- First gear of a small battery toy's gearbox, on the motor shaft.
- Datum: the motor's front face.
- Shaft: 2 mm, knurled, ending at 9.5 mm. The motor's boss, 6 mm across, ends at 1.6 mm.
- Mate: 48 teeth, module 0.5, 20 degrees, no profile shift, from 2.75 to 4.75 mm. Centre distance 14.24 mm, reduction 6 to 1.
- The motor is put in with this gear already on, into a sleeve that is open toward the mate. Its bore is 6.06 mm at the mouth and narrows to 5.9 mm at the shaft's end.
- Torque 0.8 mN m at 6,000 rpm, 3 mN m stalled, both directions.
- Greased, indoors, quiet enough for a living room.
- 100,000 a year.

A 6 to 1 reduction against 48 teeth means 8 teeth. At 20 degrees so few teeth would be undercut, so the profile is shifted by 0.5 module, which also matches the 14.24 mm centre distance. The tips stand 1.3 modules outside the pitch circle, making the gear 5.3 mm across. It passes the sleeve's 6.06 mm mouth with 0.38 mm all round, and has 0.3 mm left at the shaft's end, where the bore is 5.9 mm.

The mate is only 2 mm wide, but the pinion is 7.5 mm long. The extra length is grip: a 1.95 mm bore pressed on the 2 mm knurled shaft. It ends flush with the shaft and starts 0.4 mm clear of the motor's boss.

Under the tooth roots 0.65 mm of wall remains round the bore, so the piece has no room for a keyway or a screw. Moulded acetal runs quietly with little grease. At stall the teeth see 3/2 = 1.5 N.

CAD program (OpenSCAD, mm):

```openscad
/* Motor pinion. Pressed on flush with the end of the motor's shaft.
   z = 0 is the gear's end toward the motor, 2 mm in front of the motor's front face; +z points to the shaft's end. */

$fn = 96;
eps = 0.01;

LEAD_IN = 0.3;
MODULE = 0.5;
PRESSURE = 20;
THINNING = 0.07;
MOTOR_PINION = 8;
SHIFT = 0.5;
ADDENDUM = 1.3;
PRESS_D = 1.95;
MOTOR_PINION_W = 7.5;
FLANK_STEPS = 16;

teeth = MOTOR_PINION;
length = MOTOR_PINION_W;
bore_d = PRESS_D;

// In degrees.
function involute(angle) = tan(angle) * 180 / PI - angle;

function polar(length, angle) = length * [cos(angle), sin(angle)];

// The point at t on the cubic that passes each p[i] at u[i].
function cubic(p, u, t, i = 0, j = 3) =
    i == j ? p[i]
    : ((u[j] - t) * cubic(p, u, t, i, j - 1) + (t - u[i]) * cubic(p, u, t, i + 1, j)) / (u[j] - u[i]);

// A smooth curve through four points, spaced by their chords.
function spline(p) =
    let (
        a = norm(p[1] - p[0]),
        b = a + norm(p[2] - p[1]),
        c = b + norm(p[3] - p[2])
    )
    [for (k = [0 : FLANK_STEPS]) cubic(p, [0, a, b, c], c * k / FLANK_STEPS)];

// One side of the tooth on +x, from the root to the tip.
function flank(teeth, shift, addendum) =
    let (
        pitch = MODULE * teeth / 2,
        base = pitch * cos(PRESSURE),
        root = pitch - MODULE * (1.25 - shift),
        tip = pitch + MODULE * addendum,
        half = (MODULE * (PI / 2 + 2 * shift * tan(PRESSURE)) - THINNING) / (2 * pitch) * 180 / PI
            + involute(PRESSURE),
        start = max(base, root + 0.1),
        curve = [
            for (t = [0, 0.2, 0.55, 1])
                let (r = start + (tip - start) * t)
                [r, half - involute(acos(min(1, base / r)))]
        ]
    )
    concat(
        [polar(root, -curve[0][1])],
        spline([for (c = curve) polar(c[0], -c[1])])
    );

// A wheel's outline, its first tooth on +x.
module toothed(teeth, side) {
    n = len(side);
    tooth = concat(side, [for (i = [n - 1 : -1 : 0]) [side[i][0], -side[i][1]]]);
    polygon([
        for (k = [0 : teeth - 1])
            let (a = 360 * k / teeth)
            for (p = tooth)
                [p[0] * cos(a) - p[1] * sin(a), p[0] * sin(a) + p[1] * cos(a)]
    ]);
}

module lead_in(d) {
    translate([0, 0, -eps])
        cylinder(h = LEAD_IN + eps, r1 = (d + LEAD_IN) / 2 + eps, r2 = (d - LEAD_IN) / 2);
}

// A through hole with a lead-in at each end.
module bore(d, length) {
    translate([0, 0, -2 * eps])
        cylinder(h = length + 4 * eps, d = d);
    lead_in(d);
    translate([0, 0, length])
        mirror([0, 0, 1])
            lead_in(d);
}

difference() {
    linear_extrude(height = length)
        toothed(teeth, flank(teeth, SHIFT, ADDENDUM));
    bore(bore_d, length);
}
```
